Needed: 20,000 knobs a year for raising and lowering a microscope's condenser. One knob turns a pinion shaft by about 196° for the full 12 mm. Distances run outward along the shaft, from a zero 15 mm off the middle of its pinion.

- Shaft: steel, 5 mm thick out to 15.5 mm, then a knurled 4.5 mm seat out to 22 mm, with an M3 thread in its end.
- A wave washer, 5.3 x 10 mm, lies on the carrier's side, which is drafted and at the shaft stands 0.28 mm short of the zero. The knob must hold it at 0.5 mm, where it pushes back with 25 N; its friction keeps the condenser up.
- The fixed bracket behind stands out to 3 mm. Fingers must reach round the grip clear of it.
- A focus knob of 47 mm diameter comes as near as 47 mm, axis to axis, at the same distance out.
- A hard twist at the stop is 200 N mm.
- Wiped with 70% ethanol, 5 to 40 °C.

The knob has two jobs at two places: press a washer close to the carrier, and offer a grip well clear of the bracket. So it is a grip with a long hub, moulded as one piece in ABS.

The hub ends 0.22 mm out, which sets the washer at 0.22 + 0.28 = 0.5 mm. A step in its bore lands on the shaft's shoulder and fixes that height. A hub that ended 0.5 mm out would leave the washer 0.5 + 0.28 = 0.78 mm, so it would push with less than 25 N and might not keep the condenser up. The washer pushes outward all its life, and a press fit in plastic can creep. An M3 screw through a 2.4 mm web therefore holds the knob on, with its head sunk in a 9.5 mm recess.

The bore grips the knurl at 4.47 mm. Further in it widens from 5.1 to 5.4 mm, which clears the shaft and gives the core draft.

The grip starts 17 mm out, 14 mm beyond the bracket. At 21.5 mm across it leaves 47 - 23.5 - 10.75 = 12.75 mm to the focus knob for a fingertip. There are 26 ribs, 0.5 mm deep. A ring-shaped recess behind takes out 5 mm of the thick plastic. The front stays 4 mm thick, about twice the rim, and may show slight sink marks.

CAD program (CadQuery, mm):

```python
"""Condenser knob. Z runs outward along the shaft from the middle of its pinion; the brief's zero is at z = 15."""

from math import cos, radians, sin, tan
import cadquery as cq


def tand(angle):
    return tan(radians(angle))


def polar(r, angle):
    return (r * cos(radians(angle)), r * sin(radians(angle)))


PRESS = 0.03  # the bore is this much smaller than the shaft's knurled seat
STEP_DOWN = 0.5  # a knurled seat is this much thinner than its journal: it passes the bearing, and its shoulder ends the pressing


def turned(*profile):
    """A solid turned about Z from corners (diameter, z)."""
    return (
        cq.Workplane("XZ")
        .polyline([(d / 2, z) for d, z in profile])
        .close()
        .revolve(360, (0, 0, 0), (0, 1, 0))
    )


def fluted(d0, d1, start, end, ribs, depth):
    """A ribbed knob that tapers from d0 at start to d1 at end."""
    def star(d):
        steps = ((-0.32, depth), (-0.22, 0), (0.22, 0), (0.32, depth))
        return [polar(d / 2 - drop * d / d0, (k + s) * 360 / ribs) for k in range(ribs) for s, drop in steps]

    return (
        cq.Workplane("XY", origin=(0, 0, start))
        .polyline(star(d0))
        .close()
        .workplane(offset=end - start)
        .polyline(star(d1))
        .close()
        .loft(ruled=True)
    )


LIFT_SEAT = 5 - STEP_DOWN
HUB_END = 15.22  # holds the washer at 0.5: the carrier's drafted side is at 14.72 here

knob = (
    fluted(21.5, 21, 32, 41, 26, 0.5)
    .cut(turned((9.3, 32), (17, 32), (16.7, 37), (9.5, 37)))
    .union(turned((0, 32), (9.3, 32), (9.3 - 2 * (32 - HUB_END) * tand(0.7), HUB_END), (0, HUB_END)))
    .cut(
        turned(
            (0, HUB_END), (5.4, HUB_END), (5.1, 30.5),
            (LIFT_SEAT - PRESS, 30.5), (LIFT_SEAT - PRESS, 37.1),
            (3.4, 37.1), (3.4, 39.5), (9.5, 39.5), (9.7, 41), (0, 41),
        )
    )
)

result = knob
```
